- Job: a swinging stop that lets a robot's column turn 181.5° each way before it is caught.
- Datum: the pivot, a 20 mm shoulder screw standing on a level seat, 216 mm from the column's axis. The dog points toward that axis.
- The column's lug is 24 mm wide with a round end, centred 116 mm from the column's axis. It sweeps from 27.5 to 45.5 mm above the seat.
- A buffer stands on each side. Its face passes 20 mm from the pivot's centre, slants 12.4° outward and is struck 70 mm along.
- Load: 86 kN from the buffer, 60 kN from the lug at about 100 mm, 26 kN at the pivot.
- Keep clear of screw heads up to 14.5 mm high from 105 mm outward, a turning neck at 123 mm, and a flange 46.5 mm above the seat.
- Open to dust. 400 a year.

This is a short beam, bent over the buffer: 26 kN × 70 mm = 1.8 kN m. I mill it from 42CrMo4 flat bar as sold, at about 30 HRC, and blacken it. No heat treatment follows, so the bore stays true.

The dog is 44 mm thick, which leaves 2.5 mm under the flange. At the buffer it is 30 mm wide, so the stress is 1.8 × 10⁶ / (44 × 30.3² / 6) = 270 MPa, well below what this steel bears.

The flanks taper by 4° from a 20 mm hub radius, so that a flank lies flat on the buffer when the dog has swung. The nose ends at 120 mm, 3 mm short of the neck. Beyond 100 mm the underside is cut away to 16.5 mm, which clears the screw heads by 2 mm and still leaves 16.5 mm of height against the lug.

The model, in CadQuery:

```python
"""Stop dog."""

import math
import cadquery as cq


def polar(radius, angle, about=(0, 0)):
    return about[0] + radius * math.cos(math.radians(angle)), about[1] + radius * math.sin(math.radians(angle))


LEAD = 0.5  # lead-in chamfer
DOG_THICK = 44
DOG_HUB = 20
DOG_LENGTH = 120
DOG_TAPER = 4
DOG_STEP = (100, 16.5)  # distance from the pivot where the relief under the nose starts, and its height; it clears the screw heads
DOG_SCREW = 20

heel = polar(DOG_HUB, 90 - DOG_TAPER)
nose = DOG_LENGTH, heel[1] - (DOG_LENGTH - heel[0]) * math.tan(math.radians(DOG_TAPER))

dog = (
    cq.Workplane("XY")
    .moveTo(*heel)
    .lineTo(*nose)
    .lineTo(nose[0], -nose[1])
    .lineTo(heel[0], -heel[1])
    .threePointArc((-DOG_HUB, 0), heel)
    .close()
    .extrude(DOG_THICK)
    .edges("|Z and >X")
    .fillet(5)
)

relief = cq.Workplane("XY", origin=(DOG_STEP[0], 0, 0)).box(
    DOG_LENGTH - DOG_STEP[0], 2 * DOG_HUB, DOG_STEP[1], centered=(False, True, False)
)

result = (
    dog.cut(relief)
    .faces(">Z")
    .workplane(origin=(0, 0, DOG_THICK))
    .cskHole(DOG_SCREW, DOG_SCREW + 2 * LEAD, 90)
)
```
